- Gives the heat of a 300 W LED to a stream of air, in a stage spotlight.
- Heat arrives in five U-shaped heat pipes of 8 mm, whose ten parallel legs run along x. Each leg is straight for 66 mm.
- Leg centres from the middle of the stack (y across, z up): at z = -19, 0 and 19, y = 51 and -37; at z = ±9.5, y = 37 and -51.
- Air: 80 mm fans below and above blow upward, 110 m³/h each in free air.
- Room: 110 mm high between the fan decks, but 104 mm between the tips of the fan screws, which stand 3 mm out of each deck; 130 mm wide between wire looms.
- Room air up to 40 C; the block at the LED must stay well under 90 C.
- Light weight matters, as the head is balanced by hand.
- Yearly need: 1,500.

The air goes up and the pipes run along x, so the fins stand across the pipes as upright sheets, open at top and bottom.

I use 32 fins of 0.4 mm aluminium 1050, which is soft, light and conducts well. Each is 124 x 102 mm, so both faces together give 32 x 2 x 0.124 x 0.102 = 0.81 m², less some 5% for the pipe holes. If the fans deliver half their free flow, 300 W warms the air by about 17 K, which leaves room under the limit; that is to be measured.

The pitch is 2 mm, so the stack is 62.4 mm long and stays on the straight part of the legs. Flanges along both sides set the pitch, lock each fin to the next and close the channels, so air can't slip out sideways.

Every pipe hole has a collar with a 7.9 mm bore. It presses onto the 8 mm pipe and gives far more contact than the edge of a 0.4 mm sheet. The fins are stamped, zipped together and pushed on as one block.

The model, in CadQuery:

```python
"""Fin stack. Its x and y are the brief's y and z; its z runs along the pipe legs, from the fin nearest their free ends."""

import cadquery as cq

pipe_span = 44
pipes = [(7 * (-1) ** k, 9.5 * k) for k in range(-2, 3)]
pipe_holes = [(y + s * pipe_span, z) for y, z in pipes for s in (-1, 1)]
fin_w = 124
fin_h = 102
fin_t = 0.4
fin_pitch = 2
fin_count = 32
collar_d = 7.9

length = (fin_count - 1) * fin_pitch + fin_t
fins = (
    cq.Workplane("XY")
    .pushPoints([(0, 0, k * fin_pitch) for k in range(fin_count)])
    .box(fin_w, fin_h, fin_t, centered=(True, True, False))
)

# zipped flanges
flanges = (
    cq.Workplane("XY")
    .rarray(fin_w - fin_t, 1, 2, 1)
    .rect(fin_t, fin_h)
    .extrude(length)
)

# collars
collars = (
    cq.Workplane("XY")
    .pushPoints(pipe_holes)
    .circle(collar_d / 2 + fin_t)
    .extrude(length)
)
bores = (
    cq.Workplane("XY")
    .pushPoints(pipe_holes)
    .circle(collar_d / 2)
    .extrude(length)
)

result = fins.union(flanges).union(collars).cut(bores)
```
